A belt inside a hollow upright tilts a router's cradle. Design the shaft that carries the large pulley and turns the cradle. Lengths run outward from the upright's inner face.

- Bearing, bore 25 mm: 0 to 7 mm. Bearing, bore 17 mm: 33 to 40 mm, where the upright ends.
- Pulley, bore 20 mm: 17.5 to 30.5 mm, held by one M5 set screw at its middle. The belt pulls with 280 N.
- On the cradle's side there is a 3 mm ring, then an end piece with a recess 25 mm across and 2 mm deep. Three M4 screws on a 17 mm circle reach 6.4 mm into the shaft.
- Torque: 5.1 N m running, 10 N m at most.
- A 5 mm motor lead must pass from the cradle to the outside, in a grommet made for a 7 mm hole.
- Bearings and pulley go on by hand. Retaining compound then fills the inner bearing's play on the shaft, as its ring turns under the cradle's weight.
- 300 a year.

The pulley and the outer bearing go on from the outer end, so the diameters step down that way: 25 for the inner bearing and the recess, 20 for the pulley, 17 for the outer bearing. Each is 0.02 under its bore. The step at 17.5 stops the pulley and the one at 33 the outer bearing. The shaft is 45 long, from the recess's floor to the upright's outer face.

A 7 mm bore for the lead costs little strength. 10 N m twists the 20 mm part, less its flat, with under 8 MPa. It does crowd the cradle's end: beside each M4 thread 3 mm remains toward the bore and 2 mm toward the outside. That is a good reason for steel, and I turn it from C45, all journals in one chucking so that they run true.

A flat 9 from the axis gives the set screw its seat. It stops 2 mm short of both ends of the pulley, so the bore still sits on full rounds.

The model, in build123d:

```python
"""Tilt shaft."""

import math
from build123d import *

def ring(radius, count, start=0):
    turns = [math.radians(start + k * 360 / count) for k in range(count)]
    return [(radius * math.cos(t), radius * math.sin(t)) for t in turns]


PITCH = {3: 0.5, 4: 0.7, 5: 0.8, 6: 1.0, 8: 1.25}
TAP_DRILL = {3: 2.5, 4: 3.3, 5: 4.2, 6: 5.0, 8: 6.8}
LEAD_IN = 0.5
BEARINGS = {"6000": (10, 15.1, 26, 8), "7001": (12, 17.1, 28, 8), "7904": (20, 26, 37, 9), "6805": (25, 28.8, 37, 7),
            "6903": (17, 21.2, 30, 7), "R188": (6.35, 8.3, 12.7, 4.76)}  # bore, inner ring, outside, width
SLIP = 0.02                                 # a journal that a bearing or pulley is pushed onto by hand is this much under its bore
PULLEY_W, LARGE_BORE, LARGE_FLAT = 13, 20, 9
UPRIGHT_T = 20
CHEEK_GAP = 3
CHEEK_RECESS = 2
HUB_BOLTS, PIVOT_D, CABLE_BORE = ring(8.5, 3, 90), BEARINGS["6805"][0], 7
PULLEY_GAP = 0.5
CASE_POCKET = 11
CASE_WALL_T = UPRIGHT_T - CASE_POCKET
A_PULLEY_AT = CASE_WALL_T + PULLEY_GAP      # from the upright's outer face
WAYS = {"+X": (1, 0, 0), "-X": (-1, 0, 0), "+Y": (0, 1, 0), "-Y": (0, -1, 0), "+Z": (0, 0, 1), "-Z": (0, 0, -1)}
DOWN = (Align.CENTER, Align.CENTER, Align.MAX)


def spots(way, level, points=((0, 0),)):
    """Places on the face that looks along way, at that level; points give the other two coordinates in the order x, y, z."""
    k = "XYZ".index(way[1])
    return [Plane((*p[:k], level, *p[k:]), x_dir=(0, 1, 0) if k == 0 else (1, 0, 0), z_dir=WAYS[way]).location for p in points]


def slab(x, y, z, mode=Mode.ADD):
    with Locations((sum(x) / 2, sum(y) / 2, sum(z) / 2)):
        Box(abs(x[1] - x[0]), abs(y[1] - y[0]), abs(z[1] - z[0]), mode=mode)


def both(size):
    return -size / 2, size / 2


def drilled(places, d, depth):
    with Locations(*places):
        Cylinder(d / 2, depth, align=DOWN, mode=Mode.SUBTRACT)


def tapped(places, d, depth, through=False):
    drilled(places, d, depth)
    if not through:
        drilled(places, TAP_DRILL[d], depth + 3 * PITCH[d])


def turned(outline):
    """Revolves (radius, z) points about Z."""
    with BuildSketch(Plane.XZ) as half:
        Polygon(*outline, align=None)
    revolve(half.sketch, Axis.Z)


def pivot_outline(drive):
    """z = 0 is the upright's inner face; the journal runs on through a spacer ring into the cheek's recess."""
    c, back, journal = LEAD_IN, -CHEEK_GAP - CHEEK_RECESS, (PIVOT_D - SLIP) / 2
    start = [(0, back), (journal - c, back), (journal, back + c)]
    if not drive:
        return start + [(journal, UPRIGHT_T - 2 - c), (journal - c, UPRIGHT_T - 2), (0, UPRIGHT_T - 2)]
    end, nose = 2 * UPRIGHT_T, (BEARINGS["6903"][0] - SLIP) / 2
    shoulder, neck, hub = end - A_PULLEY_AT - PULLEY_W, end - BEARINGS["6903"][3], (LARGE_BORE - SLIP) / 2
    return start + [(journal, shoulder - c), (journal - c, shoulder), (hub, shoulder), (hub, neck - c), (hub - c, neck), (nose, neck), (nose, end - c), (nose - c, end), (0, end)]


end = 2 * UPRIGHT_T
with BuildPart() as shaft:
    turned(pivot_outline(True))
    drilled(spots("+Z", end), CABLE_BORE, 2 * end)
    tapped(spots("-Z", -CHEEK_GAP - CHEEK_RECESS, HUB_BOLTS), 4, 8)
    slab(both(LARGE_BORE), (LARGE_FLAT, LARGE_BORE), (end - A_PULLEY_AT - PULLEY_W + 2, end - A_PULLEY_AT - 2), Mode.SUBTRACT)

result = shaft.part
```
